- Closes the back of a prosthetic forearm over five servos; fitters lift it off straight backward, without tools.
- Datum: centre of the forearm's end face; Z to the hand, Y to the back, mm.
- Opening: behind y 9, from z 39.5 to 134, in a 2.5 thick shell whose skin is an oval 77 x 72 at z 0, running straight to 58 x 57 at z 146.
- Below it a socket panel stands back from the skin, its inner face at y 26; the gap above the panel must be closed.
- Four levers press on the cover at (±26.2, 19.6, 81) and (±24.2, 18.4, 120). Under each tip a split clip, 3.6 x 3, goes in along (∓0.36, -0.86, 0.36) at the lower pair and (∓0.36, -0.87, 0.33) at the upper. Its barbs spread to 4.7 and catch 8.4 in from the skin.
- The servo bed inside reaches back to y 18.1 along its middle. Beside the clips it is only a plate, out to x ±23 and back to y 9.5, notched right through for them from x ±17.5 outward, at z 79.4 to 87.4 and 118.3 to 126.3.
- Servos and electronics give off about 3 W; room up to 35 °C.
- 50 a year.

The cover carries only the levers' pressure, so a 2.5 mm PETG wall that continues the shell's skin is enough, with 0.2 mm of play at top and bottom. Two lips, 1.4 mm thick and 3 mm deep, slide inside the shell's walls and stop the cover from shifting sideways.

The clips need something to catch on 8.4 mm inside the skin, far deeper than the wall. Each gets a square tube with 1.6 mm walls along its own direction. The 3.9 mm window lets the clip's body pass and squeezes the barbs by 0.4 mm a side.

For the heat there are three rows of seven slots, 24 x 2 mm, about 990 mm² in all. They are spread over the height, so air enters low and leaves high.

A 2 mm floor closes the gap over the socket panel. It is also the face on which the cover is printed upright; supports under the clip tubes stay on the hidden side.

CAD program (build123d, mm):

```python
"""Rear cover."""

import functools
import math
from build123d import *

PLAY = 0.2  # a side, between printed pieces
LEAD_IN = 0.4
ARM_LENGTH = 146
ARM_END, ARM_WRIST = (77, 72), (58, 57)  # width and depth
WALL, DECK = 2.5, 8  # the deck is the shell's solid end towards the hand, above this cover
SEAM_Y, OPENING_TOP = 9, 134  # the rear opening
LIP_THICK, LIP_DEEP = 1.4, 3
PANEL_Y, PANEL_THICK, PANEL_TOP = 28, 2, 39.5  # the flat socket panel
VENT, VENT_PITCH, VENT_COUNT, VENT_Z = (24, 2), 4.5, 7, (56, 87, 118)  # air goes in low and out high through the rear cover
LATCH_Z = {"lower": 29, "upper": 68}
LATCH_FROM, LATCH_TO, LATCH_RISE = -20, 38, 52  # degrees round the forearm at hub and tip, and the tip's height over the hub
CLIP_WINDOW = 3.9
CLIP_WALL = 1.6
CLIP_CATCH = 8.4
CLIP_LONG = 11.2
DOWN = (Align.CENTER, Align.CENTER, Align.MAX)
FAR = 200


def polar(radius, degrees):
    return radius * math.cos(math.radians(degrees)), radius * math.sin(math.radians(degrees))


def spot(place, x=0, y=0, z=0):
    return (place * Pos(x, y, z)).position


def way(place, x=0, y=0, z=0):
    return spot(place, x, y, z) - place.position


def arm_half(z, inset=0):
    return [(end + (wrist - end) * z / ARM_LENGTH) / 2 - inset for end, wrist in zip(ARM_END, ARM_WRIST)]


def on_arm(side, degrees, z):
    """A place on the forearm's skin, Z out of it and Y up its slope; degrees count from the side towards the back."""
    (a, b), (c, s) = arm_half(z), polar(1, degrees)
    here = Vector(side * a * c, b * s, z)
    a_up, b_up = arm_half(z + 1)
    up = Vector(side * a_up * c, b_up * s, z + 1) - here
    across = Vector(-side * a * s, b * c, 0) * side
    out = across.cross(up)
    return Plane(here, x_dir=up.cross(out), z_dir=out).location


def latch_place(side, level, share=0):
    """The skin under a latch lever, from its hub (0) to its tip (1)."""
    return on_arm(side, LATCH_FROM + (LATCH_TO - LATCH_FROM) * share, LATCH_Z[level] + LATCH_RISE * share)


def latch_clip(side, level):
    """The clip lies along the tip's own path, Z the way it goes in and X along the pivot, so that a pull on the cover can't lift it out."""
    pivot, tip = latch_place(side, level), latch_place(side, level, 1).position
    axis, arm = way(pivot, z=side), tip - pivot.position
    ahead = arm.rotate(Axis((0, 0, 0), axis), math.degrees(CLIP_LONG / arm.cross(axis).length))
    return Plane(tip, x_dir=way(pivot, z=1), z_dir=ahead - arm).location


def block(x, y, z):
    """A box between two values on each axis."""
    return Solid.make_box(x[1] - x[0], y[1] - y[0], z[1] - z[0], Plane((x[0], y[0], z[0])))


ALL = (-FAR, 2 * FAR)


@functools.cache
def arm_body(inset=0, start=0, end=ARM_LENGTH):
    with BuildPart() as body:
        for z in (start, end):
            with BuildSketch(Plane.XY.offset(z)):
                Ellipse(*arm_half(z, inset)[::-1], rotation=90)
        loft(ruled=True)
    return body.part


LATCHES = [(side, level) for level in LATCH_Z for side in (-1, 1)]

# Closes the opening over the servos
low, high, clips = PANEL_TOP + PLAY, OPENING_TOP - PLAY, [latch_clip(*latch) for latch in LATCHES]

def edge(z):
    a, b = arm_half(z, WALL)
    return a * math.sqrt(1 - (SEAM_Y / b) ** 2) - PLAY

def strip(y, out):
    with BuildSketch(Plane.XZ.offset(-y)) as face:
        Polygon((edge(low) - LIP_THICK, low), (edge(low) + out, low), (edge(high) + out, high), (edge(high) - LIP_THICK, high), align=None)
        mirror(about=Plane.YZ)
    return face.sketch

with BuildPart() as inside:
    extrude(strip(SEAM_Y, 1), 8, dir=(0, 1, 0))
    add(block(ALL, (PANEL_Y - PANEL_THICK, FAR), (low, low + PANEL_THICK)))
    with Locations(*[clip * Pos(0, 0, CLIP_CATCH) for clip in clips]):
        Box(CLIP_WINDOW + 2 * CLIP_WALL, CLIP_WINDOW + 2 * CLIP_WALL, CLIP_LONG, align=DOWN)
    add(arm_body(WALL / 2), mode=Mode.INTERSECT)
with BuildPart() as cover:
    add(arm_body())
    add(arm_body(WALL, -1, ARM_LENGTH - DECK), mode=Mode.SUBTRACT)
    add(block(ALL, (SEAM_Y, FAR), (low, high)), mode=Mode.INTERSECT)
    add(inside.part)
    extrude(strip(SEAM_Y, 0), LIP_DEEP, dir=(0, -1, 0))
    chamfer([e for e in cover.edges().group_by(Axis.Y)[0] if e.length > LIP_DEEP], LEAD_IN)
    with Locations(*clips):
        Box(CLIP_WINDOW, CLIP_WINDOW, 2 * CLIP_CATCH, mode=Mode.SUBTRACT)
    with BuildSketch(Plane.XZ.offset(-SEAM_Y)):
        with Locations(*[(0, z) for z in VENT_Z]):
            with GridLocations(VENT_PITCH, 0, VENT_COUNT, 1):
                SlotOverall(*VENT, rotation=90)
    extrude(amount=-ARM_END[1] / 2, mode=Mode.SUBTRACT)

result = cover.part
```
